Two long arms meet in a V to carry the front weapon shaft of a combat robot, and this piece is one arm; two are needed a year. Measured along its centre line from the rear end, it lies on cross members at 0 to 15 mm and at 428 to 453 mm (one of the two pieces also at 301 to 327 mm), runs inward at 10 degrees to the driving direction, and ends at 1,198 mm, where it meets the opposite arm and a nose piece. At 875 mm it carries a castor with a 104 x 33 mm foot and two M8 bolts 84 mm apart, both in line with the driving direction; the floor is 75 mm from the face that the arm lies on, and the last 25 mm must stay free. A blow on the weapon pushes or pulls 63 kN along the arm.

The load runs mainly along the arm, so I need area, stiffness against buckling and a flat seat for the castor. A steel channel, 76.2 x 34.9 mm with 3.2 mm walls, gives all three. Its web lies on the cross members and its flanges point to the floor, so the castor stands sheltered between them. Turned by 10 degrees, the castor's foot takes up 51 mm of the 70 mm inside.

The section has 443 mm², and 415 mm² at a bolt hole: 63 kN / 415 = 152 MPa on average, under half the yield of S355. But the cross members hold the arm by the face of its web, 9.5 mm off the section's centroid. At the web that adds up to 63 kN x 9.5 mm / 5,320 mm³ = 113 MPa to the full section's 142 MPa: 255 MPa, or 72% of the yield. A push also bows the free 745 mm. The nose piece takes the load 1.7 mm off the centroid, so halfway, near the castor's rear bolt hole, it passes 5.6 mm off; by the secant formula the bow makes that 5.6 mm x 1.62 = 9.1 mm, and the hole shifts the centroid by another 0.5 mm. There 63 kN x 9.6 mm / 4,840 mm³ = 125 MPa comes on top of the 152 MPa: 277 MPa, or 78% of the yield, so it holds. Under a centred push the free length would buckle at about 125 kN by Johnson's formula, twice the load; Euler's 190 kN does not count, as the steel would yield first.

Stock channel needs only sawing and two 9 mm holes. Both ends are cut square, at a length where the inner flange just reaches the robot's centre line. The holes lie askew, 7.3 mm to either side of the channel's centre line, so that the castor rolls straight ahead.

The model, in CadQuery:

```python
"""Left rail: the arm.

X runs forward along its centre line. The origin is where the two arms' centre lines cross, so the rear end is at x = -1414 and the front end at x = -216.
The face that lies on the cross members is at z = 0, and +Z points to the floor.
"""

import math
import cadquery as cq

CLEAR = {3: 3.4, 4: 4.5, 5: 5.5, 6: 6.6, 8: 9, 9.525: 10.5, 10: 11, 12: 13.5, 16: 17}  # ISO 273; 9.525 is 3/8-16 UNC
RAIL_W, RAIL_H, RAIL_T, RAIL_ANGLE = 76.2, 34.925, 3.175, 10
RAIL_REAR_X = -255
NOSE_X = 1180
NOSE_HALF = 30
CASTOR_X = 600
CASTOR_BOLTS = 84
CASTOR_M = 8
RAIL_SLOPE = math.tan(math.radians(RAIL_ANGLE))
RAIL_ACROSS = RAIL_W / math.cos(math.radians(RAIL_ANGLE))
RAIL_X = NOSE_X + (NOSE_HALF - RAIL_ACROSS / 2) / RAIL_SLOPE  # where the rails' centre lines cross
RAIL_TAIL = (RAIL_REAR_X - RAIL_X) / math.cos(math.radians(RAIL_ANGLE)) - RAIL_W / 2 * RAIL_SLOPE
RAIL_END = -RAIL_W / 2 / RAIL_SLOPE  # where their inner flanges meet
CASTOR_Y = (RAIL_X - CASTOR_X) * RAIL_SLOPE
SIDES = (-1, 1)  # aft, fore


def over_y(*corners):
    return [*corners, *[(-x, y) for x, y in reversed(corners)]]


def channel(width, height, wall):
    return over_y((width / 2, 0), (width / 2, height), (width / 2 - wall, height), (width / 2 - wall, wall))


def rail_frame(hand):
    return cq.Location((RAIL_X, 0, 0), (0, 0, 1), -hand * RAIL_ANGLE)


def rail_holes(hand):
    """The castor's bolts, fore and aft of it, in the rail's own frame."""
    bolts = [cq.Location((CASTOR_X + s * CASTOR_BOLTS / 2, hand * CASTOR_Y, 0)) for s in SIDES]
    return [(rail_frame(hand).inverse * bolt).toTuple()[0][:2] for bolt in bolts]


rail = (
    cq.Workplane("YZ")
    .workplane(offset=RAIL_TAIL)
    .polyline(channel(RAIL_W, RAIL_H, RAIL_T))
    .close()
    .extrude(RAIL_END - RAIL_TAIL)
)
holes = cq.Workplane("XY").pushPoints(rail_holes(1)).circle(CLEAR[CASTOR_M] / 2).extrude(RAIL_T)

result = rail.cut(holes)
```
